A small plastic lock slider needs a click between the two ends of its travel, so that vibration does not move it from either.

Needs, with heights taken from the slider's rear face:

- the slider moves 6 mm in a straight line;
- it has a ridge 0.6 mm high on its rear face, which stands 3 mm to one side of the spring's middle at one end of travel and 3 mm to the other side at the other end;
- the spring lies in a plastic pocket behind the slider, 27.7 mm long in the direction of travel and 4.4 mm wide, with its floor 4 mm behind the slider;
- nothing fastens it, and it must not rattle;
- one finger works the slider, so the ridge should add only a few newtons;
- dry indoor air, 20,000 springs a year.

A bowed leaf meets all this without a fastening: its ends stand on the pocket's floor and its crest touches the slider. The ridge must push the crest down to pass, and then rests on one side or the other.

The leaf is 4 mm wide and 27.1 mm long, so it lies loosely in the pocket and its ends can spread. Each half slopes by 16° from a crest with a 2 mm inside radius, which brings the bow to the 4 mm between floor and slider. That is its pressed shape: a leaf made as drawn would have no preload and could rattle. Before it is made, the slope of each half must be raised to about 20.4°, so that the leaf stands 5 mm high when free.

Hard 301 stainless strip, 0.3 mm thick, needs no plating. As a beam on two ends its stiffness is 48EI/L³, about 4 N/mm. The ridge therefore adds 2.5 N, and about 280 MPa on top of the preload that stops rattling. Pressing the leaf from 5 mm to 4 mm gives that preload, about 4 N at 470 MPa; the total of 750 MPa as the ridge passes stays below the yield strength of full-hard 301, about 965 MPa. The leaf is sheared from strip and bent in one tool.

CAD program (CadQuery, mm):

```python
"""Slider spring, drawn as pressed in its pocket, not free: crest on the slider at z = 0, ends on the floor at z = 4."""

import math

import cadquery as cq

LEAF_T = 0.3
LEAF_W = 4
LEAF_ANGLE = 16
LEAF_R = 2
LEAF_RUN = [LEAF_T, (LEAF_ANGLE, LEAF_R), 13.15]


def bend(r, angle):
    """A point on the bend, at radius r and an angle from its start."""
    a = math.radians(angle)
    return LEAF_RUN[0] + r * math.sin(a), LEAF_R + LEAF_T - r * math.cos(a)


# detent bow behind the slider
leaf = (
    cq.Workplane("XZ")
    .moveTo(0, 0)
    .lineTo(LEAF_RUN[0], 0)
    .threePointArc(bend(LEAF_R + LEAF_T, LEAF_ANGLE / 2), bend(LEAF_R + LEAF_T, LEAF_ANGLE))
    .polarLine(LEAF_RUN[2], LEAF_ANGLE)
    .polarLine(LEAF_T, LEAF_ANGLE + 90)
    .lineTo(*bend(LEAF_R, LEAF_ANGLE))
    .threePointArc(bend(LEAF_R, LEAF_ANGLE / 2), bend(LEAF_R, 0))
    .lineTo(0, LEAF_T)
    .close()
    .extrude(LEAF_W / 2, both=True)
    .mirror("YZ", union=True)
)

result = leaf
```
